Each stator slot of a 400 V servo motor needs a closure that keeps its wires out of the rotor gap and apart from the bare tooth tips, at winding temperatures up to about 150 °C. The slot is 120 mm long and opens inward through a 2.5 mm mouth whose tooth tips end 31 mm from the motor's axis; a 0.25 mm liner covers its sides and round bottom but not the tooth tips, and stands out 2.5 mm at each end, and the clear width between the liner's faces grows from 4.9 mm at 31 mm to 6.3 mm at 35 mm from the axis. The closure goes in endwise together with the coil, takes as little of the slot as it can, and is needed 54,000 times a year.

A flat strip would close the mouth but leave wire close to iron at its two edges. I use a U instead, sawn to length from a formed strip of class F PET laminate, so the section needs no tool for each piece.

The base lies on the tooth tips, 4.9 mm wide over a 2.5 mm mouth. The legs follow the slot's sides inside the liner and end 35 mm from the axis. Inside the slot, a spark from wire to tooth tip must climb over a leg's end and come back down between leg and liner, about 4 mm. Round the wedge's two ends the way is shorter: 0.35 mm across the wall and 2.5 mm back under the base to the iron, 2.85 mm in all. That is the length to judge the insulation by.

The wall is 0.35 mm, which leaves the slot to the copper. The outer corners are rounded to 0.75 mm. The length is 125 mm, so the wedge ends flush with the liner, 2.5 mm beyond the iron at each end.

The model, in OpenSCAD:

```openscad
// Slot wedge.

$fn = 96;

SHEET = 0.5;
SHEETS = 240;
STACK = SHEET * SHEETS;
SLOTS = 18;
TOOTH_W = 5.4;
SLOT_IN = 31;
SLOT_OUT = 43.5;
SLOT_PITCH = 360 / SLOTS;
LINER_T = 0.25;
LINER_OUT = 2.5;
LINER_PLAY = 0.02;
// a U inside the liner, whose legs lap it by 3.4: the way from wire to iron over a leg's end is 4 long
WEDGE_T = 0.35;
WEDGE_TOP = 35;
WEDGE_BEND = 0.4;

// Half the width of a slot between parallel teeth, at the distance u from the axis.
function slot_half(u, inset = 0) =
    u * tan(SLOT_PITCH / 2) - (TOOTH_W / 2 + inset) / cos(SLOT_PITCH / 2);

// The tapered part of a slot along +x from start outward, inset from the iron.
module slot_shape(start, inset) {
    polygon([
        [start, -slot_half(start, inset)],
        [SLOT_OUT, -slot_half(SLOT_OUT, inset)],
        [SLOT_OUT, slot_half(SLOT_OUT, inset)],
        [start, slot_half(start, inset)]
    ]);
}

LINER_IN = SLOT_IN + LINER_PLAY;  // the liner runs down to the tooth tips
LINED = LINER_T + 2 * LINER_PLAY;

// The part of a lined slot that lies so deep inside the wedge's outer face.
module wedge_face(depth) {
    bend = WEDGE_BEND + WEDGE_T - depth;
    offset(r = bend)
        offset(delta = -bend)
            slot_shape(LINER_IN + depth, LINED + depth);
}

module wedge_profile() {
    intersection() {
        difference() {
            wedge_face(0);
            wedge_face(WEDGE_T);
        }
        square([2 * WEDGE_TOP, SLOT_OUT], center = true);
    }
}

linear_extrude(height = STACK + 2 * LINER_OUT, center = true)
    wedge_profile();
```
